This is the moving post that carries a robot arm up and down. Heights are from the floor with the post lowered; sideways sizes are from its middle.

- The arm's foot, 249 mm square, stands on a 20 mm plate welded to the post's top at 1,252.
- A guide plate is welded to the front face from 267 to 705. Its upper guide blocks sit at 640.
- Four M10 screws go forward through post and guide plate at ±20, heights 315 and 335. They are tightened from inside, with a driver from the rear.
- On the rear, seen from behind, power cable, bus cable and air tube enter at 70 to the right, height 320, through a grommet for a 50 mm hole.
- Also on the rear, M5 screws hold a chain bracket (44 and 96 right, height 400) and a grease block (±30, height 486).

The post passes a roof opening 256 mm square. The arm puts 1.2 kN m on the top, which may tilt by 0.2 mrad. We need 300 a year.

The post has to be hollow for the lines, wide enough for the 249 mm foot and narrow enough for the 256 mm opening. A stock 250 mm square tube in S235 does all three, so it is sawn to 985 mm and drilled.

With 5 mm walls its second moment is about 4.8 × 10⁷ mm⁴. Over the 612 mm above the upper blocks, 1.2 kN m tilts the top by 1.2 × 10⁶ × 612/(210,000 × 4.8 × 10⁷) = 0.07 mrad. The stress is 3 MPa. A thinner wall would still be stiff enough, but 5 mm gives the M5 screws six turns of thread straight in the wall, without nuts that nobody could reach.

The front has four 11 mm holes for the M10 screws. Opposite each, the rear wall has a 14 mm hole that lets the driver through but is smaller than the screw's head. The 50 mm cable hole takes the grommet and stays clear of them.

The part in CadQuery (millimetres):

```python
"""Column."""

import cadquery as cq

CLEAR = {3: 3.4, 4: 4.5, 5: 5.5, 6: 6.6, 8: 9, 10: 11, 12: 13.5}


def grid_of(xs, ys):
    return [(x, y) for x in xs for y in ys]


def moved(points, by):
    return [(x + by[0], y + by[1]) for x, y in points]


def both(value):
    return (-value, value)


COLUMN, COLUMN_R = 250, 10  # the arm's foot lies within its outline, so that no ledge closes on the roof
COLUMN_WALL, COLUMN_LOW, TOP_T, FOOT_Z = 5, 267, 20, 1272
CARRIAGE_TOP = 705
NUT_Z = 305
NUT_BLOCK = (64, 40, 36)
BRACKET_SCREWS = grid_of(both(20), both(10))
KEY_HOLE = 14
CARRIAGE_MID = (COLUMN_LOW + CARRIAGE_TOP) / 2
MANIFOLD_SCREWS = grid_of(both(30), [0])
CHAIN_Y = -70
CHAIN_Z = 400
CHAIN_SCREWS = both(26)
CHAIN_WAY = (50, 320)  # diameter and height of the cable hole under the chain bracket


def slab(width, height, radius, z0, z1):
    return (
        cq.Workplane("XY", origin=(0, 0, z0))
        .rect(width, height)
        .extrude(z1 - z0)
        .edges("|Z")
        .fillet(radius)
    )


def box_tube(width, height, wall, radius, z0, z1):
    inside = slab(width - 2 * wall, height - 2 * wall, radius - wall, z0, z1)
    return slab(width, height, radius, z0, z1).cut(inside)


def holes(body, plane, points, d, depth):
    tools = cq.Workplane(plane).pushPoints(points).circle(d / 2).extrude(-depth)
    return body.cut(tools)


COLUMN_REAR, COLUMN_FRONT = (
    cq.Plane(origin=(side * COLUMN / 2, 0, 0), xDir=(0, side, 0), normal=(side, 0, 0)) for side in (-1, 1)
)
COLUMN_WAY = [(-CHAIN_Y, CHAIN_WAY[1])]
COLUMN_THREADS = [(x - CHAIN_Y, CHAIN_Z) for x in CHAIN_SCREWS] + moved(MANIFOLD_SCREWS, (0, CARRIAGE_MID))
BRACKET_HOLES = moved(BRACKET_SCREWS, (0, NUT_Z + NUT_BLOCK[1] / 2))


def make_column():
    column = box_tube(COLUMN, COLUMN, COLUMN_WALL, COLUMN_R, COLUMN_LOW, FOOT_Z - TOP_T)
    column = holes(column, COLUMN_REAR, COLUMN_WAY, CHAIN_WAY[0], COLUMN_WALL)
    column = holes(column, COLUMN_REAR, COLUMN_THREADS, 5, COLUMN_WALL)
    column = holes(column, COLUMN_FRONT, BRACKET_HOLES, CLEAR[10], COLUMN_WALL)
    column = holes(column, COLUMN_REAR, BRACKET_HOLES, KEY_HOLE, COLUMN_WALL)  # way for the driver
    return column


result = make_column()
```
